Please design the cover that closes the front and top of an instrument's 118 mm wide display bay. Measure x from the bay's left wall, y back from the side panels' front edge, z from the bench.

The side panels' profile, which it follows just inside, is upright from z 14 to z 166, leans back 25° to z 379, then runs level. Corner radii are 25, 40 and 22 mm. At the back it overlaps a rear panel whose outer face is at y 312, with M3 threads at x 24 and 94, z 342. Below, it lies under a base plate, underside at z 16.9, with an M3 thread at (19, 52) and an M5 foot screw at (98, 48).

A touch display, visible area 87 x 155 mm, is centred on the slope at x 59, z 265. It hangs on four points, 80 x 189 mm apart, and is pressed with up to 20 N. A 21 x 5 mm lamp shows at x 92, z 134. Wiped with ethanol; 200 a year.

One strip of sheet can wrap the bay from under the base, up the front, over the top and down the back, with no cross seam for liquid to enter. I laser-cut 1.9 mm 5052-H32, which bends well, fold it and powder-coat it white.

It is 117.2 mm wide, which leaves 0.4 mm to each neighbour. Its face lies 1 mm inside the side profile, so the panels' edges protect it.

The display opening leaves only 15.1 mm of sheet on each side. The display's fixing points lie beyond the opening's ends, so a 20 N press bends these strips with only about 0.3 N m, or 16 MPa. A plain sheet would give the display nothing to hang on, and screws through the slope would let liquid in. Four M3 x 8 aluminium studs are therefore welded to the sheet's inner face at these points. I have this done by capacitor discharge, which hardly marks the front, before the sheet is coated; caps keep the powder off the threads.

The lamp slot has 0.4 mm of play in all. The lower flange runs back to y 62 and takes the base screw and the foot screw. The rear flange ends at z 335 and takes the two M3 screws. All fixings are therefore below or behind.

The model, in CadQuery:

```python
"""Fascia. x = 0 is the instrument's middle, so the bay's left wall is at x = 56; y and z are measured as in the brief."""

import math
import cadquery as cq

CLEAR = {3: 3.4, 5: 5.5}  # ISO 273 clearance holes
BOTTOM, KNEE, TOP = 14, 166, 379
LEAN = math.radians(25)
R_FOOT, R_KNEE, R_BROW = 25, 40, 22
LID_BAY = 220
RIB_T = 10
SCREEN_BAY = 118
INSIDE = (LID_BAY + RIB_T + SCREEN_BAY) / 2
RIB_X0 = LID_BAY - INSIDE
RIB_X1 = RIB_X0 + RIB_T
LID_X, SCREEN_X = RIB_X0 - LID_BAY / 2, RIB_X1 + SCREEN_BAY / 2
SHEET_GAP = 0.4
SKIN_T = 1.9
SKIN_IN = 1
UNDER, ROOF = BOTTOM + SKIN_IN, TOP - SKIN_IN
TUCK_Y, SKIRT_Y, SKIRT_Z, R_SKIRT = 62, 314, 335, 24
LAMP_X = 148
LAMP_Z = 134
LAMP_W = 21
LAMP_H = 5
SCREEN_W, SCREEN_H, SCREEN_Z = 87, 155, 265
STUD_GRID, STUD_D, STUD_L = (80, 189), 3, 8
STUD_FLANGE_D, STUD_FLANGE_T = 4.5, 1
FOOT_X = 154
FOOT_YS = (48, 284)


def face_y(z):
    """The depth of the leaning face at height z."""
    return (z - KNEE) * math.tan(LEAN) + SKIN_IN / math.cos(LEAN)


def window(width, height):
    return cq.Sketch().rect(width, height).vertices().fillet(1)


FEET = [(s * FOOT_X, y) for s in (-1, 1) for y in FOOT_YS]
TUCK_SPOTS = [(-100, 52), (30, 52), (75, 52), (-60, 275), (90, 275)]
SKIRT_SPOTS = [(x, 342) for x in (LID_X - 85, LID_X + 85, SCREEN_X - 35, SCREEN_X + 35)]
INWARD = (0, math.cos(LEAN), -math.sin(LEAN))
SCREEN = cq.Plane(origin=(SCREEN_X, face_y(SCREEN_Z), SCREEN_Z), xDir=(1, 0, 0), normal=INWARD)  # on the fascia's face, z inward
BENDS = [
    (SKIN_IN, UNDER, R_FOOT - SKIN_IN),
    (SKIN_IN, KNEE - SKIN_IN * math.tan(LEAN / 2), R_KNEE - SKIN_IN),
    (face_y(ROOF), ROOF, R_BROW - SKIN_IN),
    (SKIRT_Y, ROOF, R_SKIRT),
]

# a bent tube, opened below and behind to leave the tuck and the skirt
side = cq.Workplane("YZ", origin=(SCREEN_X, 0, 0))
half_width = SCREEN_BAY / 2 - SHEET_GAP
fascia = (
    side.polyline([(y, z) for y, z, r in BENDS] + [(SKIRT_Y, UNDER)])
    .close()
    .extrude(half_width, both=True)
)
for y, z, r in BENDS:
    fascia = fascia.edges("|X").edges(cq.selectors.NearestToPointSelector((SCREEN_X, y, z))).fillet(r)
fascia = fascia.faces("<X or >X").shell(-SKIN_T)
opening = (
    side.polyline([
        (TUCK_Y, UNDER),
        (SKIRT_Y, UNDER),
        (SKIRT_Y, SKIRT_Z),
        (SKIRT_Y - 2 * SKIN_T, SKIRT_Z),
        (SKIRT_Y - 2 * SKIN_T, UNDER + 2 * SKIN_T),
        (TUCK_Y, UNDER + 2 * SKIN_T),
    ])
    .close()
    .extrude(half_width, both=True)
)
fascia = fascia.cut(opening)

fascia = fascia.cut(cq.Workplane(SCREEN).placeSketch(window(SCREEN_W, SCREEN_H)).extrude(SKIN_T))
fascia = fascia.cut(
    cq.Workplane("XZ", origin=(LAMP_X, SKIN_IN, LAMP_Z))
    .placeSketch(window(LAMP_W + SHEET_GAP, LAMP_H + SHEET_GAP))
    .extrude(-SKIN_T)
)

for d, length in ((STUD_FLANGE_D, STUD_FLANGE_T), (STUD_D, STUD_L)):  # the display's M3 weld studs, their threads drawn plain
    fascia = fascia.union(
        cq.Workplane(SCREEN).workplane(offset=SKIN_T).rarray(*STUD_GRID, 2, 2).circle(d / 2).extrude(length)
    )

# The holes of feet and screws. The lists are the whole instrument's; only the spots that lie on this cover cut it.
under = cq.Workplane("XY", origin=(0, 0, UNDER))
skirt = cq.Workplane("XZ", origin=(0, SKIRT_Y, 0))
for plane, spots, d in ((under, FEET, CLEAR[5]), (under, TUCK_SPOTS, CLEAR[3]), (skirt, SKIRT_SPOTS, CLEAR[3])):
    fascia = fascia.cut(plane.pushPoints(spots).circle(d / 2).extrude(SKIN_T))

result = fascia
```
